- Carries a rubber flap in the air passage of a lubricator and forms the close bore round it. The gap between the two sets how early oil starts to flow, so it must be 0.15 mm all round.
- Flap: a disc 11.7 mm across and 2 mm thick. At the bottom a tab with radial sides, 80° apart, reaches a radius of 7.8 mm. The tab must be gripped; the disc must be free to bend both ways.
- Body: smooth 16.00 mm bore in aluminium, 15.5 mm long, entered from upstream. It ends at a flat shoulder round a throat of about 12.7 mm.
- Load: if 12 bar arrives suddenly on a shut flap, 1.2 MPa × 201 mm² = 241 N toward the shoulder. Venting the line reverses the flow.
- Air with oil mist, 0 to 50 °C.
- Quantity: 20,000 a year.

The 0.15 mm gap asks for a round, accurate bore, which a turned brass ring gives. The bore is 12.0 mm for the 11.7 mm disc.

Outside, the ring is 16.05 mm and presses into the 16.00 mm bore until it meets the shoulder. A 0.3 mm chamfer leads it in. The shoulder takes the 241 N over about 48 mm², or 5 MPa; the press fit holds the ring when the flow reverses.

The flap needs no screw or glue. A notch milled into the leading end has the tab's own radial sides, so the tab cannot slide inward. The notch is 1.6 mm deep for a 2 mm tab: pushed home, the ring squeezes the rubber by 0.4 mm against the shoulder.

The ring is 9 mm long. The notch opens it over 80° at one end only, and 7.4 mm of closed ring remains behind it to keep the bore round and grip the body.

The part in build123d (millimetres):

```python
"""Flap holder. Pressed hard onto the body's shoulder; a notch grips the flap's tab."""

from math import radians, tan
from build123d import *

DEEP_DRAFT = 0.55
LEAD_IN = 0.3
HOLDER_D = 16.05
HOLDER_BORE = 12
HOLDER_L = 9
TAB_GRIP = 1.6
TAB = [(7.5, -9), (0, 0), (-7.5, -9)]
CUT = Mode.SUBTRACT


def lean(length, angle=DEEP_DRAFT):
    return abs(length) * tan(radians(angle))


def turned(*outline, mode=Mode.ADD):
    """Revolves an outline of (r, z) about z."""
    with BuildSketch(Plane.XZ) as section:
        Polygon(*outline, align=None)
    add(Solid.revolve(section.sketch.face(), 360, Axis.Z), mode=mode)


def prism(plane, width, *outline, mode=Mode.ADD):
    """Extrudes an outline evenly to both sides of a plane."""
    with BuildSketch(plane.offset(-width / 2)) as section:
        Polygon(*outline, align=None)
    add(Solid.extrude(section.sketch.face(), plane.z_dir * width), mode=mode)


def peg(d, start, end, taper=0, mode=Mode.ADD):
    """A round boss or hole along z, d across at its start and narrowing toward its end."""
    turned((0, start), (d / 2, start), (d / 2 - lean(end - start, taper), end), (0, end), mode=mode)


def bush(d, bore, length):
    with BuildPart() as piece:
        peg(d, 0, length)
        chamfer(piece.edges().sort_by(Axis.Z)[-1], LEAD_IN)
        Hole(bore / 2)
    return piece.part


with BuildPart() as holder:
    add(bush(HOLDER_D, HOLDER_BORE, HOLDER_L))
    prism(Plane.XY.offset(HOLDER_L), 2 * TAB_GRIP, *TAB, mode=CUT)

result = holder.part
```
